Design the fixed body of an air slide with 40 mm stroke; 5,000 a year. Datum: x from the centreline, y back from the front face, z up from the base.

- Two 16 mm pistons run at x ±12.5, z 11, between y 21.5 and 74.6. Air: 0.7 MPa, proof 1.05. M3 ports in the rear face serve as well: x 0, z 6.7 for the out stroke and x 21, z 2.8 for the return. A 3 mm ball, pressed in from the front, closes the return passage.
- Each bore end takes a 16.9 mm plug with a 14.5 × 1.5 O-ring and an 18 mm bore circlip.
- A 33 mm wide rail sits at z 21.5, on M4 screws from below at y 7, 43 and 73. The table above it reaches down to z 23.2 within x ±23.3. Out to x ±24.7 it keeps above z 24.5, and the stop block that it carries passes over the body's edge at z 26.5.
- Machine screws at x 0, y 33 and 63: M5 from above or M6 from below; 6 mm dowels at y 23 and 53.
- Stop brackets with 19.94 mm tongues and a 3 mm dowel at z 21.4 seat on the sides at y 14 and 80.5, over M5 air ports at z 6.7. Two M3 screws at z 6.2, 15.5 mm apart, hold each bracket; the dowels lie at y 10 and 84.5. Each bracket takes 850 N blows along y at z 29.
- Magnet switches, 6 mm wide with a 4.2 mm neck and 4.2 mm deep, slide along either side.

The section hardly changes along the travel, so I extrude it in 6063-T6 with both switch grooves, saw it to 93.5 mm, then mill and bore it. Hard anodising gives the bores a wearing surface.

The body is 62 mm wide. The bores keep 3 mm below, 2.5 mm to the rail seat and 2.5 mm to the switch groove, thin enough for a magnet to act through.

Behind its 18 mm entry, each bore mouth tapers at 15° from 17.8 to 17 mm. The O-ring passes the circlip groove untouched and is squeezed only behind it. The 2.8 mm cross drillings lie at y 14 and 80.5, in relieved bore ends outside the pistons' travel, so no working seal crosses a hole.

The bracket seats are 20 mm long and 1 mm deep. Their end walls take the blow. It lands above them, so the 6 × 0.7 mm over the groove takes about 850 × 22.6 / 15.7 = 1,220 N. Without the dowel's help that is 290 MPa, too much for 6063-T6. The dowel bears on another 3 × 2.4 mm; sharing evenly, the two see 1,220 / (4.2 + 7.2) = 107 MPa. That share hangs on fits of a few hundredths, so it must be tested.

The part in CadQuery (millimetres):

```python
"""Body."""

import math
import cadquery as cq

SIDES = (1, -1)
LEAD_IN = 0.3
EDGE_BREAK = 0.2
PITCH = {2: 0.4, 2.5: 0.45, 3: 0.5, 4: 0.7, 5: 0.8, 6: 1, 10: 1}  # metric coarse; M10 is fine
CLEARANCE = {2: 2.4, 3: 3.4, 4: 4.5, 5: 5.5}
DRILL_POINT = 140
BODY_LENGTH = 93.5
BODY_WIDTH = 62
BODY_CORNER = 3
LIP_TOP = 25.5
LIP_CHAMFER = 0.7
VALLEY_FLOOR = 23
VALLEY_WIDTH = 48
SLOT_Z = 14.9  # switch groove in each side
SLOT_MOUTH, SLOT_MOUTH_X = 8.2, 27.5
SLOT_NECK, SLOT_NECK_X = 4.6, 26.5
SLOT_CHAMBER, SLOT_BACK_X = 6.6, 23
SLOT_CORNER = 0.2
BORE = 16
BORE_X, BORE_Z = 12.5, 11
MOUTH, MOUTH_DEPTH = 17, 10  # stepped bore mouths, in which the plugs seal
ENTRY = 18  # the plugs' O-rings pass it and the circlip's groove untouched
RING_LEAD, RING_LEAD_ANGLE = 0.4, 15  # on the radius: squeezes them by 0.3 behind that groove, to ISO 3601-2
RELIEF, RELIEF_DEPTH = 16.6, 16.5  # the piston seal goes in unsqueezed
UNDERCUT, UNDERCUT_WIDTH = 17.8, 3.3  # keeps the edges of the front air holes off that seal
SEAL_LEAD = (RELIEF - BORE) / 2  # on the radius, at 30 degrees
CLIP_GROOVE, CLIP_SLOT, CLIP_EDGE = 19, 1.1, 1.5  # groove for DIN 472 18 x 1
ENTRY_DEPTH = CLIP_EDGE + CLIP_SLOT
SEAT_X, SEAT_LENGTH = 30, 20  # bracket seats
FRONT_SEAT_Y, REAR_SEAT_Y = 14, 80.5
SEAT_SCREW, SEAT_SCREW_PITCH, SEAT_SCREW_Z, SEAT_THREAD = 3, 15.5, 6.2, 7.3  # depth
SEAT_DOWEL_OFFSET, SEAT_DOWEL_Z = 4, 21.4
PORT, PORT_Z, PORT_THREAD = 5, 6.7, 6.4  # M5 air ports, depth
CROSS_DRILLING = 2.8  # joins both bores and both sides
REAR_PORT, REAR_PORT_THREAD = 3, 4  # M3 air ports in the rear face
PASSAGE, PASSAGE_X, PASSAGE_Z = 2.5, 21, 2.8  # carries air from the rear face to the rod side
PASSAGE_SEAT = 2.95
PASSAGE_SEAT_DEPTH = 4
WINDOW, WINDOW_WIDTH, WINDOW_OFFSET = 12, 2.2, 5.6  # crescent from the bore into the passage
MOUNT_Y = (33, 63)
MOUNT_SCREW, MOUNT_THREAD, MOUNT_HOLE = 6, 9, 5.1  # M5 through from above, or M6 from below
LOCATOR, LOCATOR_SLOT, LOCATOR_DEPTH = 6, 7, 6  # H7 hole and slot for ISO 8734 dowels
BASE_LOCATOR_Y, BASE_SLOT_Y = 23, 53
DOWEL_SLIP = 3.05
DOWEL_SLIP_DEPTH = 4
RAIL_WIDTH = 33
RAIL_BOTTOM = 21.5
RAIL_SEAT = RAIL_WIDTH + 0.06
RAIL_SCREW = 4
RAIL_SCREW_Y = (7, 43, 73)
RAIL_SCREW_BORE, RAIL_SCREW_SEAT = 7.5, 6
DOWN = (0, 0, -1)
RIGHT = (1, 0, 0)
REAR = (0, 1, 0)
FRONT = (0, -1, 0)


def facing(point, way):
    """A place whose z axis points that way."""
    return cq.Location(cq.Plane(origin=point, xDir=REAR if way[0] else RIGHT, normal=way))


def placed(room, places):
    """Copies of a room, one at each place."""
    return cq.Workplane().newObject([room.val().moved(place) for place in places])


def both_sides(half):
    """A closed outline from the corners of its right half."""
    return half + [(-x, z) for x, z in reversed(half)]


def turned(contour):
    """A solid of revolution about z from (diameter, z) corners."""
    return cq.Workplane("XZ").polyline([(d / 2, z) for d, z in contour]).close().revolve(360, (0, 0, 0), (0, 1, 0))


def point_of(d):
    return d / 2 / math.tan(math.radians(DRILL_POINT / 2))


def drilled(d, depth, lead=EDGE_BREAK, flat=False):
    """The room of a hole that goes down from z = 0, with a chamfered mouth."""
    mouth = [(d + 2 * lead, 0), (d, -lead)] if lead else [(d, 0)]
    return turned([(0, 0), *mouth, (d, -depth), (0, -depth - (0 if flat else point_of(d)))])


def tap_drill_depth(d, thread):
    return thread + 1.5 * PITCH[d] + 0.05


def tapped(d, thread, lead=EDGE_BREAK):
    """The room of a blind tapped hole: thread, run-out and drill point."""
    core, depth = d - PITCH[d], tap_drill_depth(d, thread)
    return turned([(0, 0), (d + 2 * lead, 0), (d, -lead), (d, -thread), (core, -thread), (core, -depth), (0, -depth - point_of(core))])


def slotted(width, length, depth):
    """The room of a locating slot along x, with a lead-in."""
    return (
        cq.Workplane()
        .slot2D(length + 2 * LEAD_IN, width + 2 * LEAD_IN)
        .extrude(-LEAD_IN)
        .faces("<Z").edges().chamfer(LEAD_IN - 0.01)
        .union(cq.Workplane().slot2D(length, width).extrude(-depth))
    )


def body_flank():
    """The body's right side, from its lower corner round the switch groove and the lip to the valley."""
    side = BODY_WIDTH / 2
    groove = [(side, SLOT_MOUTH), (SLOT_MOUTH_X, SLOT_MOUTH), (SLOT_MOUTH_X, SLOT_NECK), (SLOT_NECK_X, SLOT_NECK), (SLOT_NECK_X, SLOT_CHAMBER), (SLOT_BACK_X, SLOT_CHAMBER)]
    return [(side, 0),
            *[(x, SLOT_Z - height / 2) for x, height in groove],
            *[(x, SLOT_Z + height / 2) for x, height in reversed(groove)],
            (side, LIP_TOP - LIP_CHAMFER), (side - LIP_CHAMFER, LIP_TOP),
            (VALLEY_WIDTH / 2 + LIP_TOP - VALLEY_FLOOR, LIP_TOP), (VALLEY_WIDTH / 2, VALLEY_FLOOR)]


def seat_screws(y):
    return [y + s * SEAT_SCREW_PITCH / 2 for s in SIDES]


SEATS_Y = (FRONT_SEAT_Y, REAR_SEAT_Y)
SEAT_DOWEL_Y = (FRONT_SEAT_Y - SEAT_DOWEL_OFFSET, REAR_SEAT_Y + SEAT_DOWEL_OFFSET)
WINDOW_AT = cq.Vector(BORE_X, BORE_Z) + cq.Vector(PASSAGE_X - BORE_X, PASSAGE_Z - BORE_Z).normalized() * WINDOW_OFFSET  # (x, z)
REAR_PORTS = [(0, PORT_Z), (PASSAGE_X, PASSAGE_Z)]
BORES = [(s * BORE_X, BORE_Z) for s in SIDES]

step, taper = SEAL_LEAD * math.sqrt(3), RING_LEAD / math.tan(math.radians(RING_LEAD_ANGLE))
mouth = turned([(0, 0), (ENTRY + 2 * LEAD_IN, 0), (ENTRY, -LEAD_IN * math.sqrt(3)), (ENTRY, -CLIP_EDGE), (CLIP_GROOVE, -CLIP_EDGE),
                (CLIP_GROOVE, -ENTRY_DEPTH), (MOUTH + 2 * RING_LEAD, -ENTRY_DEPTH), (MOUTH, -ENTRY_DEPTH - taper), (MOUTH, -MOUTH_DEPTH),
                (RELIEF, -MOUTH_DEPTH), (RELIEF, -RELIEF_DEPTH), (BORE, -RELIEF_DEPTH - step), (0, -RELIEF_DEPTH - step)])
seat = [(RAIL_SEAT / 2 + LEAD_IN, VALLEY_FLOOR), (RAIL_SEAT / 2, VALLEY_FLOOR - LEAD_IN), (RAIL_SEAT / 2, RAIL_BOTTOM)]

body = cq.Workplane("XZ").polyline(both_sides(body_flank() + seat)).close().extrude(-BODY_LENGTH)
body = body.edges("|Y and <Z").fillet(BODY_CORNER)
body = body.edges("|Y").filter(lambda e: abs(e.Center().z - SLOT_Z) < SLOT_MOUTH / 2 + 0.1).fillet(SLOT_CORNER)
body = (
    body
    .cut(cq.Workplane("XZ").pushPoints(BORES).circle(BORE / 2).extrude(-BODY_LENGTH))
    .cut(cq.Workplane("XZ").center(PASSAGE_X, PASSAGE_Z).circle(PASSAGE / 2).extrude(-BODY_LENGTH))
    .cut(placed(mouth, [facing((x, y, z), way) for x, z in BORES for y, way in ((0, FRONT), (BODY_LENGTH, REAR))]))
)

# bracket seats, each with two screws, a dowel and a port
body = (
    body
    .cut(
        cq.Workplane()
        .pushPoints([(s * BODY_WIDTH / 2, y) for s in SIDES for y in SEATS_Y])
        .box(BODY_WIDTH - 2 * SEAT_X, SEAT_LENGTH, LIP_TOP, centered=(True, True, False))
    )
    .cut(placed(tapped(SEAT_SCREW, SEAT_THREAD),
                [facing((s * SEAT_X, y, SEAT_SCREW_Z), (s, 0, 0)) for s in SIDES for y in seat_screws(FRONT_SEAT_Y) + seat_screws(REAR_SEAT_Y)]))
    .cut(placed(drilled(DOWEL_SLIP, DOWEL_SLIP_DEPTH, LEAD_IN),
                [facing((s * SEAT_X, y, SEAT_DOWEL_Z), (s, 0, 0)) for s in SIDES for y in SEAT_DOWEL_Y]))
    .cut(placed(tapped(PORT, PORT_THREAD),
                [facing((s * SEAT_X, y, PORT_Z), (s, 0, 0)) for s in SIDES for y in SEATS_Y]))
)

# air ways
across = cq.Workplane("XZ", origin=(0, FRONT_SEAT_Y, 0))
body = (
    body
    .cut(cq.Workplane("YZ").pushPoints([(y, PORT_Z) for y in SEATS_Y]).circle(CROSS_DRILLING / 2).extrude(BODY_WIDTH / 2, both=True))
    .cut(across.pushPoints(BORES).circle(UNDERCUT / 2).extrude(UNDERCUT_WIDTH / 2, both=True))
    .cut(across.pushPoints([(WINDOW_AT.x, WINDOW_AT.y)]).circle(WINDOW / 2).extrude(WINDOW_WIDTH / 2, both=True))
    .cut(placed(drilled(PASSAGE_SEAT, PASSAGE_SEAT_DEPTH, LEAD_IN), [facing((PASSAGE_X, 0, PASSAGE_Z), FRONT)]))
    .cut(placed(drilled(REAR_PORT, REAR_PORT_THREAD, flat=True), [facing((x, BODY_LENGTH, z), REAR) for x, z in REAR_PORTS]))
    .cut(placed(drilled(PASSAGE, BODY_LENGTH - REAR_SEAT_Y, 0), [facing((0, BODY_LENGTH, PORT_Z), REAR)]))
)

# base
mounts = [facing((0, y, 0), DOWN) for y in MOUNT_Y]
rail_screws = [facing((0, y, 0), DOWN) for y in RAIL_SCREW_Y]
body = (
    body
    .cut(placed(drilled(MOUNT_HOLE, LIP_TOP, 0), mounts))
    .cut(placed(drilled(MOUNT_SCREW, MOUNT_THREAD, flat=True), mounts))
    .cut(placed(drilled(CLEARANCE[RAIL_SCREW], LIP_TOP, 0), rail_screws))
    .cut(placed(drilled(RAIL_SCREW_BORE, RAIL_SCREW_SEAT, flat=True), rail_screws))
    .cut(placed(drilled(LOCATOR, LOCATOR_DEPTH, LEAD_IN, flat=True), [facing((0, BASE_LOCATOR_Y, 0), DOWN)]))
    .cut(placed(slotted(LOCATOR, LOCATOR_SLOT, LOCATOR_DEPTH),
                [facing((0, BASE_SLOT_Y, 0), DOWN) * cq.Location((0, 0, 0), (0, 0, 1), 90)]))
)

result = body
```
